A small camera turns between a driven side and a free side. This part is the free side's pivot: it joins the camera to a ball bearing and passes no drive torque.

Measure from the frame plate's inner face, positive toward the camera. The plate is 6.5 mm thick. The bearing, 8 × 12 × 3.5 with an inner ring 9 mm across, lies in it from −5.7 to −2.2 at rest and can slide 0.8 mm toward the camera; above it the plate has a 10.8 mm passage. The bearing goes on from outside, after this part is in place.

Cameras vary, so their flat side lies between +5.2 and +6.0. It has an M2 hole, 2.5 deep, on the axis, for an M2 × 6 screw with a 4.5 × 0.3 washer, driven from outside. With no camera fitted, the part must rest on the plate without falling through.

A knock puts 12 N sideways at the camera's face. It may get as hot as 60 °C. 300 a year.

Because the bearing slides, this part can follow the camera: its own screw draws it up by as much as 0.8 mm, and no thrust is left on the bearing.

The face toward the camera is a disc 14 mm across and 4.2 thick. Under it a 12.6 mm collar, 1 mm high, rests on the plate round the 10.8 mm passage until a camera lifts it. A 9 mm shoulder then goes through the passage and meets only the bearing's inner ring. The journal has eight ribs that crush by 0.1 mm in the 8 mm bore.

A 5 mm well from outside passes the screw and washer, and leaves 3.6 mm under the washer and 2.1 mm of thread in the camera. The journal's wall is 1.3 mm there. The knock bends it with 12 × 7.4 = 89 N mm, about 2.5 MPa.

It is filament printed in PETG, which stands 60 °C. With the camera face down every step gets smaller upward, so it needs no support.

The model, in build123d:

```python
"""Idler disc. The face toward the camera is z = 0."""

from math import cos, radians, sin
from build123d import *

IDLER_T = 6.5
GAP = 30
LEAD_IN = 0.3
RIB_D, RIB_TIP = 1.2, 0.8
CRUSH = 0.1  # on each rib
RIB_ROOM = 0.2  # between the ribs
BEARING_BORE = 8
BEARING_W = 3.5
RING_D = 9
PIVOT_RIBS = 8
PIVOT_GAP = 1
IDLER_BEARING_Z, COLLAR_D = 0.8, 12.6
ACCESS_D = 5  # passes the camera's M2 screw with its washer
M2_CLEAR = 2.2
DISC_D, DISC_T = 14, 4.2
DISC_TOP = IDLER_T + PIVOT_GAP + DISC_T
CAMERA_GRIP = 3.6  # under the washer, which leaves 2.1 of thread in the camera
UP = (Align.CENTER, Align.CENTER, Align.MIN)
DOWN = (Align.CENTER, Align.CENTER, Align.MAX)


def polar(r, angle):
    return r * cos(radians(angle)), r * sin(radians(angle))


def add_ribs(places, length):
    """Crush ribs that run along the z of their places, and end in a lead-in."""
    with Locations(*places):
        Cylinder(RIB_D / 2, length - RIB_TIP, align=UP)
        with Locations((0, 0, length)):
            Cone(RIB_D / 2, RIB_D / 8, RIB_TIP, align=DOWN)


def add_journal(face, shoulder):
    """A shoulder that touches only the inner ring, and the ribbed journal that is pressed into it."""
    core_r = BEARING_BORE / 2 - RIB_ROOM
    with Locations(face):
        Cylinder(RING_D / 2, shoulder, align=UP)
        Cylinder(core_r, shoulder + BEARING_W - LEAD_IN, align=UP)
        with Locations((0, 0, shoulder + BEARING_W)):
            Cone(core_r, core_r - LEAD_IN, LEAD_IN, align=DOWN)
    rib_r = (BEARING_BORE - RIB_D) / 2 + CRUSH
    add_ribs([face * Pos(*polar(rib_r, k * 360 / PIVOT_RIBS), shoulder) for k in range(PIVOT_RIBS)], BEARING_W - LEAD_IN)


def cut_camera_screw_hole(seat):
    """From the face that meets the camera: the screw's hole, and the well in which its washer sits."""
    with Locations(seat):
        Cylinder(M2_CLEAR / 2, CAMERA_GRIP, align=DOWN, mode=Mode.SUBTRACT)
        with Locations((0, 0, -CAMERA_GRIP)):
            Cylinder(ACCESS_D / 2, GAP, align=DOWN, mode=Mode.SUBTRACT)


with BuildPart() as disc:
    Cylinder(DISC_D / 2, DISC_T, align=DOWN)
    # It rests on this collar until a camera's screw lifts it
    Cylinder(COLLAR_D / 2, DISC_T + PIVOT_GAP, align=DOWN)
    add_journal(Location((0, 0, IDLER_T - DISC_TOP), (180, 0, 0)), IDLER_T - IDLER_BEARING_Z - BEARING_W)
    cut_camera_screw_hole(Location())

result = disc.part
```
